- Bearing for the short link that couples the two stages of a folding camera lift; one sits in each end of the link.
- The link is 10 mm thick with 14 mm holes. It turns on a stainless pin of 9.95 mm that stands out of a bar's side face.
- A washer of 18 mm closes the pin 17.1 mm from that face.
- As it swings, the link passes over a screw head that stands 5 mm off the bar's face.
- Load: about 200 N across the pin at rest, 610 N in a 3 g bump. It swings slowly, through up to 88°.
- No one will grease it; rain, dust, -20 to 50 °C.
- Annual need: 240.

Slow swings without grease suit plain acetal on stainless steel. Even if only the 10 mm inside the link carries, 610 N on 10 x 10 mm is 6.1 MPa, which is modest for it. At this number I turn it from rod.

The bush also sets the link's place. Its flange is 6 mm thick and bears on the bar's face, so the link passes the 5 mm screw head with 1 mm to spare, and no separate spacer can be forgotten. The flange is 18 mm across, like the washer.

On the other side the sleeve stands 0.5 mm out of the link, so the washer rubs on plastic and not on the link. Overall it is 16.5 mm long, which leaves 0.6 mm of end play under the washer.

The seat is 14.08 mm, a press fit in the link. Pressing closes the 10 mm bore a little, so the reamer goes through once more when the bush is in.

CAD program (build123d, mm):

```python
"""Link bush."""

import math
from build123d import *

PLASTIC_PRESS = 0.08  # the bush's seat over the link's hole, in diameter
BUSH_D = 14
JOURNAL_D = 10
BUSH_FLANGE_D = 18
BUSH_PROUD = 0.5
LINK_T = 10
LINK_GAP = 6


def outline(corners, plane=Plane.XY):
    """A face through corners (u, v); a third number rounds the corner, or chamfers it if negative."""
    points = [Vector(c[0], c[1]) for c in corners]
    edges, ends = [], []
    for k, (corner, p) in enumerate(zip(corners, points)):
        size = corner[2] if len(corner) > 2 else 0
        a, b = (points[k - 1] - p).normalized(), (points[(k + 1) % len(points)] - p).normalized()
        half = math.radians(a.get_angle(b)) / 2
        back = size / math.tan(half) if size > 0 else -size
        ends.append((p + a * back, p + b * back, p + (a + b).normalized() * (size / math.sin(half) - size) if size > 0 else None))
    for k, (start, end, middle) in enumerate(ends):
        edges.append(Edge.make_line(ends[k - 1][1], start))
        if (end - start).length > 1e-6:
            edges.append(Edge.make_line(start, end) if middle is None else Edge.make_three_point_arc(start, middle, end))
    face = Face(Wire(edges))
    return plane * (face if face.normal_at().Z > 0 else -face)


def half_section(corners):
    """The section of a round piece, corners (radius, z), to revolve about Z."""
    return outline(corners, Plane.XZ)


flange_t = LINK_GAP
length = LINK_T

inside, seat, flange, end = JOURNAL_D / 2, (BUSH_D + PLASTIC_PRESS) / 2, BUSH_FLANGE_D / 2, flange_t + length + BUSH_PROUD
with BuildPart() as piece:
    revolve(half_section([(inside, 0, -0.4), (flange, 0, -0.3), (flange, flange_t), (seat, flange_t), (seat, end, -0.5), (inside, end, -0.3)]), Axis.Z)

result = piece.part
```
